The control cabinet on a welding positioner is a sheet-metal box, 470 × 340 mm outside and open at the top, and it needs a cover. Datum is the middle of its rim. A 5 mm foam gasket lies on the rim and should close to 3.3 mm. Four M4 nuts sit in the long sides, 150 mm each way from the middle and 12 mm below the rim. The main switch's 40 mm knob comes up through the cover 175 mm to the left and 85 mm to the rear, and its 62 mm collar seals from below. An M4 earth screw is needed 120 mm to the left and 20 mm to the front. Sparks and grinding dust fall on it, and people put tools down there. One per machine, 30 a year.

A flat sheet would let dust creep in at the gasket's edge and would bend under a tool, so the cover is a shallow pan. Its four sides turn down 24 mm and overlap the box by about 19 mm, which shields the gasket and stiffens 2 mm sheet.

Inside it measures 470.6 × 340.6 mm, 0.3 mm more than the box on each side, so it drops on over paint.

The screws go in from the sides. Their 4.5 mm holes lie at the height where the gasket is closed to 3.3 mm, so the fitter presses the lid down until they line up and cannot crush the foam. Of the screws, only the earth screw pierces the top.

The knob has a 42 mm hole, and the earth wire a 4.5 mm one.

The blank is laser-cut from DC01 and bent four times. Open corners would save welding and grinding but let dust in: each opening starts 232.8 and 167.8 mm from the middle, and the box's 2 mm rim only at 233 and 168 mm, so nothing would press the gasket onto the rim's corners. All four are therefore MIG-welded shut and ground flush. The gap is 3.5 mm at its narrowest, so the weld is laid over a copper block, rounded 2 mm to fit the bends but square in the upright corner. Nothing may stand proud inside, as the box's corners are square too and have only 0.3 mm of play on each side.

The gasket must reach the rim's corners as well. With its outer corners rounded to 4 mm it would cover them by only 0.6 mm, and it can be glued 0.7 mm off the middle. Its designer is asked to cut them square, which covers 2.3 mm.

CAD program (build123d, mm):

```python
"""Cabinet lid, drawn upside down: z = 0 is its outer top face, 5.3 mm above the box's rim once closed; z runs down, x to the right and y to the front."""

from math import radians, tan
from build123d import *

def corners(x, y, centre=(0, 0)):
    return [(centre[0] + i * x, centre[1] + j * y) for j in (-1, 1) for i in (-1, 1)]


CLEAR = {3: 3.4, 4: 4.5, 5: 5.5, 6: 6.6, 8: 9, 10: 11, 12: 13.5, 14: 15.5, 16: 17.5, 20: 22}
CABINET = (470, 340, 230)
CABINET_T = 2
LID_FLANGE = 24
LID_PLAY = 0.3
GASKET_T = 5
CABINET_LID_SCREWS = (-150, 150)
LID_EARTH = (-120, -20)
DEVICES = {  # place on the panel, length, width, height, poles
    "Disconnect": ((-175, 85), 60, 76, 70, 3), "Fuse block": ((-100, 70), 72, 120, 55, 3), "Main contactor": ((-25, 60), 46, 80, 85, 4),
    "Transformer": ((-160, -75), 96, 86, 100, 2), "Reversing contactor": ((-45, -62), 92, 90, 95, 6), "Speed control": ((110, 75), 150, 110, 70, 8),
    "Terminal strip": ((118, -116), 176, 24, 45, 22)}
KNOB_D = 40


def drilled(d, places):
    """Round holes in the sketch that is open."""
    with Locations(*places):
        Circle(d / 2, mode=Mode.SUBTRACT)


def allowance(angle, r, t):
    return radians(abs(angle)) * (r + t * (0.38 if r <= t else 0.43 if r <= 3 * t else 0.5))


def bend_lines(legs, angles, r, t):
    """Places of the bends along a strip's blank, and its length; legs run from corner to corner on the blank's underside."""
    places, run = [], 0
    for leg, angle in zip(legs, angles):
        setback = (r + t if angle > 0 else r) * tan(radians(abs(angle)) / 2)
        places.append(run + leg - setback + allowance(angle, r, t) / 2)
        run += leg - 2 * setback + allowance(angle, r, t)
    return places, run + legs[-1]


def folded(blank, t, r, bends, embossed=None):
    """A blank bent up (or down) at each (point, way to the flange, angle), the outermost bend first."""
    part = embossed or Solid.extrude(blank.face(), (0, 0, t))
    for point, way, angle in bends:
        out = Vector(*way)
        zone = out * allowance(angle, r, t)
        start = Vector(*point) - zone / 2
        near, far = part.split(Plane(start, z_dir=out), Keep.BOTTOM), part.split(Plane(start + zone, z_dir=out), Keep.TOP)
        hinge = Axis(start + Vector(0, 0, t + r if angle > 0 else -r), out.cross(Vector(0, 0, 1 if angle > 0 else -1)))
        edge = [f for f in near.faces() if abs((f.center() - start).dot(out)) < 1e-4 and f.normal_at().dot(out) > 0.999]
        part = near.fuse(*[Solid.revolve(f, abs(angle), hinge) for f in edge], far.moved(Location(-zone)).rotate(hinge, abs(angle)))
    return part


LID_SCREW_Z = CABINET[2] - 12
CABINET_LID_Z = CABINET[2] + 0.66 * GASKET_T + CABINET_T
KNOB_AT = DEVICES["Disconnect"][0]
CORNER_GAP = 0.5  # the blank's corners are cut out from this far inside the bends


def cabinet_lid_blank():  # seen from below
    sizes = [bend_lines([s / 2 + CABINET_T + LID_PLAY, LID_FLANGE], [90], CABINET_T, CABINET_T) for s in CABINET[:2]]
    ((x,), x_end), ((y,), y_end) = sizes
    inset = allowance(90, CABINET_T, CABINET_T) / 2 + CORNER_GAP
    with BuildSketch() as blank:
        Rectangle(2 * x_end, 2 * (y - inset))
        Rectangle(2 * (x - inset), 2 * y_end)
        drilled(CLEAR[4], corners(CABINET_LID_SCREWS[1], y_end - LID_FLANGE + CABINET_LID_Z - LID_SCREW_Z))
        drilled(KNOB_D + 2, [(KNOB_AT[0], -KNOB_AT[1])])
        drilled(CLEAR[4], [(LID_EARTH[0], -LID_EARTH[1])])
    return blank.sketch, CABINET_T, CABINET_T, [((i * x, j * y), (i, j), 90) for i, j in ((1, 0), (-1, 0), (0, 1), (0, -1))]


def pan(t):
    """A block as large as the lid's outside (t is the sheet's thickness) or as the room within (t is 0), rounded like the bends."""
    x, y = [s + 2 * (LID_PLAY + t) for s in CABINET[:2]]
    with BuildPart() as block:
        with Locations((0, 0, CABINET_T - t)):
            Box(x, y, LID_FLANGE, align=(Align.CENTER, Align.CENTER, Align.MIN))
        fillet(block.edges().group_by(Axis.Z)[0], CABINET_T + t)
    return block.part


def make_corner_welds():  # ground flush outside, and square inside to pass the box's corners
    x, y = [s + 2 * (LID_PLAY - CABINET_T - CORNER_GAP) for s in CABINET[:2]]
    with BuildPart() as welds:
        add(pan(CABINET_T))
        add(pan(0), mode=Mode.SUBTRACT)
        Box(x, 2 * CABINET[0], 3 * LID_FLANGE, mode=Mode.SUBTRACT)
        Box(2 * CABINET[0], y, 3 * LID_FLANGE, mode=Mode.SUBTRACT)
    return welds.part


with BuildPart() as lid:
    add(folded(*cabinet_lid_blank()))
    add(make_corner_welds())

result = lid.part
```
